Inside the chest of a toy an upright shaft takes the drive down to the wheels' axle at about 270 rpm, with torque limited to 17 N mm. Measured from its lower end, a pinion of 2.5 mm pitch radius with a 1.92 mm bore is pressed on from 0 to 4.5 mm and meshes about 3.6 mm up; plain 2.1 mm bores guide the shaft from 8.5 to 12.1, 25.7 to 27.9 and 29.1 to 30.7 mm, a 4 mm coil spring needs a seat at 40.1 mm, from which it pushes a loose crown wheel up with 3.7 N, and a clutch disc with a 1.92 mm bore is pressed on flush with the top at 56.9 mm to stop that wheel. The bores are greased, and the toy is built 100,000 times a year.

Apart from the spring's seat this is a plain 2 mm pin, so I head it from C10C wire. Turning would cut away most of a 4.4 mm bar just to leave one collar.

The collar is 4.4 mm across, with its flat upper face at 40.1 mm. The spring pushes down on it and up on the wheel, which the clutch disc stops. The 3.7 N therefore closes within the shaft and puts no thrust on the gearbox.

The pinion's mesh overhangs the lowest bore by about 4.9 mm. Its tooth force is 17 / 2.5 = 6.8 N, so the shaft sees 33 N mm and 33 / 0.785 = 42 MPa in bending, little for this steel.

Both ends are pointed over 0.3 mm, down to 1.4 mm across, so that pinion and disc start straight when they are pressed on. Zinc plating keeps rust off.

CAD program (OpenSCAD, mm):

```openscad
// Upright shaft.

$fn = 96;

PIN_D = 2;
SHAFT_Z = [12.9, 69.8];
SHAFT_COLLAR_Z = 53;

UPRIGHT_LENGTH = SHAFT_Z[1] - SHAFT_Z[0];
COLLAR_AT = SHAFT_COLLAR_Z - SHAFT_Z[0];
UPRIGHT_PROFILE = [
    [0, 0], [0.7, 0], [PIN_D / 2, 0.3],
    [PIN_D / 2, COLLAR_AT - 1], [2.2, COLLAR_AT - 0.8], [2.2, COLLAR_AT], [PIN_D / 2, COLLAR_AT],
    [PIN_D / 2, UPRIGHT_LENGTH - 0.3], [0.7, UPRIGHT_LENGTH], [0, UPRIGHT_LENGTH]
];

// A solid of revolution about an upright axis, from (radius, z) corners.
module turned(profile) {
    rotate_extrude() polygon(profile);
}

turned(UPRIGHT_PROFILE);
```
